We need the shin-side body of a knee for a 150 kg wearer, 500 a year. Origin on the knee axis; X outward, Y back, Z up.

- Knee: two needle bearings, 16 mm outside and 10 long, starting at x = ±22. The thigh's head turns between the cheeks, 43.06 mm wide over its thrust washers. A 10 mm stop pin, 55 long, crosses at y = -25, z = -3.
- Damper: 32 mm wide, reaching 28.5 mm behind its axis. It swings about 11 degrees on two M12 x 1 trunnion screws at y = 1, z = -168, seated at x = ±25.5. Together they take 9 kN downward. It goes in from above, and its rod works behind the knee.
- Shin tube: 34 mm, ending at z = -212; it must be gripped against 430 N m.
- Inside: a circuit board, 28 x 58 mm, and a cell, 30 x 50 mm, one on each side wall near z = -94.
- Behind: a 22 mm charging coil near z = -136.

The thigh folds back 135 degrees. Expect rain.

A closed body with a room 200 mm deep is slow to mill but natural to core, so it is sand-cast in A356, sent out for T6, then bored where it fits. The cheeks' inner faces are milled 43.2 mm apart, which leaves the head 0.14 mm of end play; a cast face can't hold that. The outside drafts 1.5 degrees from the middle plane, and the general wall is 3.5 mm.

Metal goes where load enters. Each trunnion boss takes 4.5 kN from a pin that overhangs it, so a 6 mm gusset ties it to the wall. The cheeks thicken to about 11 mm round the bearings.

The lower end is its own clamp: a 34.06 mm bore, 44 mm deep, with a sawn slit and two M5 screws. A shoulder stops the tube, and a 29 mm passage above it lets the lead through.

Flats at x = ±26 take board and cell. The top is cut away behind the cheeks, so that the thigh can fold and the damper's rod can work there.

The part in FreeCAD (millimetres):

```python
"""Light knee frame."""

import math
import FreeCAD as App
import Part
from FreeCAD import Vector

UP = Vector(0, 0, 1)
DOWN = Vector(0, 0, -1)
OUT = Vector(1, 0, 0)
IN = Vector(-1, 0, 0)
BOND = 0.06  # play of a bonded or clamped round seat
TIGHT = 0.03
DRIVEN = 0.02
LEAD_SLOPE = 1 / 3  # lead-in of 18 degrees; the bearings' bores have one, 0.9 long


def outline(corners):
    """A face through corners (x, y, z); (x, y, z, r) is rounded by r."""
    points = [Vector(*c[:3]) for c in corners]
    bends = []
    for c, before, p, after in zip(corners, points[-1:] + points, points, points[1:] + points[:1]):
        if len(c) == 4:
            a, b = (before - p).normalize(), (after - p).normalize()
            half = a.getAngle(b) / 2
            reach = c[3] / math.tan(half)
            middle = p + (a + b).normalize() * (c[3] / math.sin(half) - c[3])
            bends.append((p + a * reach, middle, p + b * reach))
        else:
            bends.append((p,))
    edges = []
    for last, bend in zip(bends[-1:] + bends, bends):
        edges.append(Part.LineSegment(last[-1], bend[0]).toShape())
        if len(bend) == 3:
            edges.append(Part.Arc(*bend).toShape())
    return Part.Face(Part.Wire(edges))


def across(corners, x0, x1):
    """Extrudes a side view (y, z) from x0 to x1."""
    return outline([(x0, *c) for c in corners]).extrude(Vector(x1 - x0, 0, 0))


def upward(corners, z0, z1):
    """Extrudes a plan (x, y) from z0 to z1."""
    return outline([(x, y, z0) for x, y in corners]).extrude(Vector(0, 0, z1 - z0))


def backward(corners, y0, y1):
    """Extrudes a front view (x, z) from y0 to y1."""
    return outline([(x, y0, z) for x, z in corners]).extrude(Vector(0, y1 - y0, 0))


def oblong(u0, u1, v0, v1, radius):
    return [(u, v, radius) for u, v in ((u0, v0), (u1, v0), (u1, v1), (u0, v1))]


def slot(start, end, width, half):
    """A slot between two centres (y, z), reaching half to each side of the middle plane."""
    a, b = Vector(-half, *start), Vector(-half, *end)
    along = (b - a).normalize() * (width / 2)
    side = along.cross(OUT)
    edges = [Part.LineSegment(a + side, b + side), Part.Arc(b + side, b + along, b - side),
             Part.LineSegment(b - side, a - side), Part.Arc(a - side, a - along, a + side)]
    return Part.Face(Part.Wire([e.toShape() for e in edges])).extrude(Vector(2 * half, 0, 0))


def spline(points, start, end):
    """A cubic curve through points at whole parameters, with the given derivatives at its ends."""
    n = len(points) - 1
    diagonal = [2.0] + [4.0] * (n - 1) + [2.0]
    bend = [(points[1] - points[0] - start) * 6,
            *((a - b * 2 + c) * 6 for a, b, c in zip(points, points[1:], points[2:])),
            (end - points[-1] + points[-2]) * 6]
    for k in range(1, n + 1):
        bend[k] = bend[k] - bend[k - 1] * (1 / diagonal[k - 1])
        diagonal[k] -= 1 / diagonal[k - 1]
    bend[n] = bend[n] * (1 / diagonal[n])
    for k in range(n - 1, -1, -1):
        bend[k] = (bend[k] - bend[k + 1]) * (1 / diagonal[k])
    poles = [points[0], points[0] + start * (1 / 3),
             *(p - m * (1 / 6) for p, m in zip(points[1:-1], bend[1:-1])),
             points[-1] - end * (1 / 3), points[-1]]
    curve = Part.BSplineCurve()
    curve.buildFromPolesMultsKnots(poles, [4] + [1] * (n - 1) + [4], [float(k) for k in range(n + 1)], False, 3)
    return curve.toShape()


def oval(x0, x1, y0, y1, n=2.2, draft=0):
    """A closed outline, widest at its middle. n: 2 an ellipse, 3 full."""
    x, half, mid, edges = (x0 + x1) / 2, (x1 - x0) / 2, (y0 + y1) / 2, []
    turns = [k * math.pi / 400 for k in range(401)]
    for high in (y1 - mid, y0 - mid):
        lean = math.tan(math.radians(draft)) * abs(high)
        rise = [math.sin(t) ** (2 / n) if 0 < k < 400 else 0 for k, t in enumerate(turns)]
        fine = [Vector(x + (half - lean * r) * math.copysign(abs(math.cos(t)) ** (2 / n), math.cos(t)), mid + high * r, 0)
                for t, r in zip(turns, rise)]
        run = [0]
        for a, b in zip(fine, fine[1:]):
            run.append(run[-1] + (b - a).Length)
        points, i = [fine[0]], 0
        for k in range(1, 12):
            s = run[-1] * k / 12
            while run[i + 1] <= s:
                i += 1
            points.append(fine[i] + (fine[i + 1] - fine[i]) * ((s - run[i]) / (run[i + 1] - run[i])))
        points.append(fine[-1])
        ways = [Vector(-lean, way * high, 0).normalize() * (run[-1] / 12) for way in (1, -1)]
        edges.append(spline(points, *ways))
    return Part.Wire(edges)


def even(rows, count=26):
    """Rows at even steps, on curves that pass through the given ones and never overshoot them."""
    steps = [math.hypot(b[0] - a[0], max(abs(v - u) for u, v in zip(a[1:5], b[1:5]))) for a, b in zip(rows, rows[1:])]
    rates = [[(v - u) / h for u, v in zip(a, b)] for a, b, h in zip(rows, rows[1:], steps)]
    slopes = [rates[0], *([2 * p * q / (p + q) if p * q > 0 else 0 for p, q in zip(a, b)] for a, b in zip(rates, rates[1:])), rates[-1]]
    out = []
    for i in range(count):
        s, k = i * sum(steps) / (count - 1), 0
        while k < len(steps) - 1 and s > steps[k]:
            s, k = s - steps[k], k + 1
        t, h = s / steps[k], steps[k]
        out.append([(1 + 2 * t) * (1 - t) ** 2 * a + t * (1 - t) ** 2 * h * p + t * t * (3 - 2 * t) * b + t * t * (t - 1) * h * q
                    for a, b, p, q in zip(rows[k], rows[k + 1], slopes[k], slopes[k + 1])])
    return out


def inset(rows, wall):
    """The rows that lie one wall further in."""
    near = [(rows[max(k - 1, 0)], rows[min(k + 1, len(rows) - 1)]) for k in range(len(rows))]
    return [(r[0], *(r[i] + wall * math.hypot(1, (b[i] - a[i]) / (b[0] - a[0])) * (1 if i % 2 else -1) for i in range(1, 5)), *r[5:]) for r, (a, b) in zip(rows, near)]


def slab(z0, z1):
    return Part.makeBox(900, 900, z1 - z0, Vector(-450, -450, z0))


TUBE_D = 34
LUG_W = 16


def pinch_bores(y, z):
    """An M5 screw across a slit."""
    at = Vector(LUG_W / 2, y, z)
    return [Part.makeCylinder(5.5 / 2, LUG_W / 2, at, IN), Part.makeCylinder(5 / 2, LUG_W + 2, at, IN)]


TUBE_END = -212
TRUNNION = (1, -168)
STOP = (-25, -3)  # stop pin
STOP_PIN_D = 10
STOP_BOSS_X = 20
BEARING_D = 16
CHEEK_IN, CHEEK_OUT, FRAME_TOP, FRAME_WALL = 21.6, 32.5, 17, 3.5
PAD_X, PAD_Y, PAD_Z, PAD_W, PAD_L = 26, 6, -94, 32, 62  # flats for board and cell
TRUNNION_IN, TRUNNION_OUT, TRUNNION_THREAD = 18.5, 25.5, 12
GUSSET_W, GUSSET = 6, ((TRUNNION_IN, -8), (23, -25), (29, -25), (29, 33), (TRUNNION_IN, 8))  # (x, z from the trunnion): it braces each boss against its overhung pin
CHEEK_FOOT = -12
CHEEK_PLAN = [(CHEEK_OUT - 6.5, -36), (CHEEK_OUT, -10), (CHEEK_OUT, 25)]  # (x, y): the cheeks turn in toward the nose
LIGHT_ROWS = ((-256, -22, 22, 22, 2.05), (-210, -23, 24, 23, 2.1), (-168, -29, 35, 28, 2.5), (-120, -35, 46, 32, 2.5), (-85, -38, 52, 33.5, 2.5),
              (-45, -39, 44, 31.5, 2.5), (-20, -41, 40, 31, 2.7), (26, -41, 36, 30.5, 2.7))
FRAME_FLOOR = -192
GILLS, GILL_W, GILL_DEPTH = (((6, -70), (36, -96)), ((8, -63), (30, -82)), ((11, -90), (11, -93)), ((17, -94), (17, -101)), ((23, -99), (23, -111)), ((30, -104), (26, -140))), 2.5, 0.8  # in the light frame's sides
CLAMP_SCREWS = [(26.5, -220), (26.5, -236)]
CLAMP_LUG = [(10, -209), (23, -209), (32.5, -214), (32.5, -242), (23, -250), (10, -250)]
CLAMP_SLIT = ((44, -290), (44, -234))
SAW_D, SAW_W = 63, 1.5
LIGHT_CUTAWAY = ((-70, FRAME_TOP), (16, FRAME_TOP, 10), (16, -9, 20), (11, -28, 30), (13, -54, 25), (70, -132), (70, 50), (-70, 50))
CAP_D = 30
CAP_TAIL_D = 12
COIL = App.Placement(Vector(0, 44.5, -136), App.Rotation(Vector(1, 0, 0), -103))  # seat of the charging coil
COIL_D = 22
GROMMET_D = 5


def shin_body(rows, wall=0):
    """A frame's outside, drafted from its middle plane, or the room in it."""
    sections = []
    for r in inset(even([(z, front, back, -half, half, n) for z, front, back, half, n in rows], 18), wall):
        section = oval(*r[1:], draft=1.5)
        section.Placement = App.Placement(Vector(0, 0, r[0]), App.Rotation(UP, 90))
        sections.append(section)
    return Part.makeLoft(sections, True, False, False, 8)


def teardrop(x, grow=0):
    """The outline round the axis and the stop pin."""
    big, small, tail = CAP_D / 2 + grow, CAP_TAIL_D / 2 + grow, math.hypot(*STOP)
    hollow = 14 - grow
    rise, reach = small + hollow, big + hollow
    foot = math.sqrt(reach ** 2 - rise ** 2)  # the hollows' centres are at (foot, +-rise)

    def at(u, v):
        return Vector(x, (u * STOP[0] - v * STOP[1]) / tail, (u * STOP[1] + v * STOP[0]) / tail)

    u, v = big * foot / reach, big * rise / reach
    way = math.hypot(foot - u, small - v) / 2
    deep = math.sqrt(hollow ** 2 - way ** 2)
    mu, mv = (u + foot) / 2 - foot, (v + small) / 2 - rise
    mu, mv = foot + mu * hollow / deep, rise + mv * hollow / deep
    edges = [Part.Arc(at(u, v), at(-big, 0), at(u, -v)),
             Part.Arc(at(u, -v), at(mu, -mv), at(foot, -small)),
             Part.LineSegment(at(foot, -small), at(tail, -small)),
             Part.Arc(at(tail, -small), at(tail + small, 0), at(tail, small)),
             Part.LineSegment(at(tail, small), at(foot, small)),
             Part.Arc(at(foot, small), at(mu, mv), at(u, v))]
    return Part.Wire([e.toShape() for e in edges])


def lug_section(x, shrink=0):
    """The clamp lug's outline at x, drawn in by shrink."""
    points = [Vector(x, y, z) for y, z in CLAMP_LUG]
    inward = [(b - a).normalize().cross(OUT) for a, b in zip(points, points[1:] + points[:1])]
    corners = [p + (m + n) * (shrink / (1 + m.dot(n))) for p, m, n in zip(points, inward[-1:] + inward, inward)]
    return Part.makePolygon(corners + corners[:1])


def beyond_cheek(side):
    return [(side * x, y) for x, y in CHEEK_PLAN] + [(side * 45, 25), (side * 45, -36)]


def frame_outside(rows):
    caps = [Part.makeLoft([teardrop(side * 10, 1.6), teardrop(side * (CHEEK_OUT + 2), 0.4)], True, True) for side in (1, -1)]
    outside = shin_body(rows).multiFuse(caps).removeSplitter()
    for side in (1, -1):
        outside = outside.cut(upward(beyond_cheek(side), -22, 22))
    half = LUG_W / 2 + 1
    shrink = half * math.tan(math.radians(3))
    lug = Part.makeLoft([lug_section(-half, shrink), lug_section(0), lug_section(half, shrink)], True, True)
    seat = Part.makeCylinder(COIL_D / 2 + 1, 8, COIL.Base, COIL.Rotation.multVec(DOWN))
    outside = outside.fuse(lug).fuse(seat).removeSplitter()
    core = shin_body(rows, GILL_DEPTH)
    for a, b in GILLS:
        outside = outside.cut(slot(a, b, GILL_W, 40).cut(core))
    return outside


def frame_room(rows):
    room = shin_body(rows, FRAME_WALL).cut(slab(-300, FRAME_FLOOR))
    room = room.fuse(Part.makeCylinder(TUBE_D / 2 - 2.5, FRAME_FLOOR - rows[0][0] + 20, Vector(0, 0, FRAME_FLOOR), DOWN)).removeSplitter()
    for side in (1, -1):
        along = Vector(side, 0, 0)
        pad = [(PAD_Y - PAD_W, PAD_Z - PAD_L / 2), (PAD_Y + PAD_W, PAD_Z - PAD_L / 2),
               (PAD_Y + PAD_W, PAD_Z + PAD_L / 2), (PAD_Y - PAD_W, PAD_Z + PAD_L / 2)]
        for solid in (
            across(oblong(-13, 24, CHEEK_FOOT, 40, 4), side * CHEEK_IN, side * 40),
            across(pad, side * PAD_X, side * 40),
            Part.makeCone(9.5, 12, 10, Vector(side * TRUNNION_IN, *TRUNNION), along),
            backward([(side * x, TRUNNION[1] + z) for x, z in GUSSET], TRUNNION[0] - GUSSET_W / 2, TRUNNION[0] + GUSSET_W / 2),
            Part.makeCone(8.5, 9.5, 10, Vector(side * STOP_BOSS_X, *STOP), along),
        ):
            room = room.cut(solid)
    return room


def frame_bores(rows):
    bearing_r = (BEARING_D - TIGHT) / 2
    bores = [Part.makeCylinder(bearing_r, 2 * CHEEK_OUT, Vector(CHEEK_OUT, 0, 0), IN),
             Part.makeCylinder((STOP_PIN_D - DRIVEN) / 2, 2 * CHEEK_OUT, Vector(CHEEK_OUT, *STOP), IN)]
    for side in (1, -1):
        at, along = Vector(side * 29, *TRUNNION), Vector(-side, 0, 0)
        bores += [Part.makeCylinder(16 / 2, 29 - TRUNNION_OUT, at, along),
                  Part.makeCylinder(TRUNNION_THREAD / 2, 12, at, along),
                  Part.makeCone(bearing_r + 0.9 * LEAD_SLOPE, bearing_r, 0.9, Vector(side * CHEEK_OUT, 0, 0), along)]
    for y, z in CLAMP_SCREWS:
        bores += [Part.makeCylinder(9.5 / 2, 6, Vector(LUG_W / 2 + 6, y, z), IN), *pinch_bores(y, z)]
    foot = Vector(0, 0, rows[0][0])
    inward = COIL.Rotation.multVec(DOWN)
    return bores + [Part.makeCylinder((TUBE_D + BOND) / 2, TUBE_END - foot.z, foot, UP),
                    Part.makeCylinder((COIL_D + 2.5) / 2, 2, COIL.multVec(Vector(0, 0, 2)), inward),
                    Part.makeCylinder(GROMMET_D / 2, 7, COIL.Base, inward)]


frame = frame_outside(LIGHT_ROWS).cut(frame_room(LIGHT_ROWS))
frame = frame.cut(across(LIGHT_CUTAWAY, -50, 50))
for bore in frame_bores(LIGHT_ROWS):
    frame = frame.cut(bore)
frame = frame.cut(slot(*CLAMP_SLIT, SAW_D, SAW_W / 2))

result = frame.removeSplitter()
Part.show(result)
```
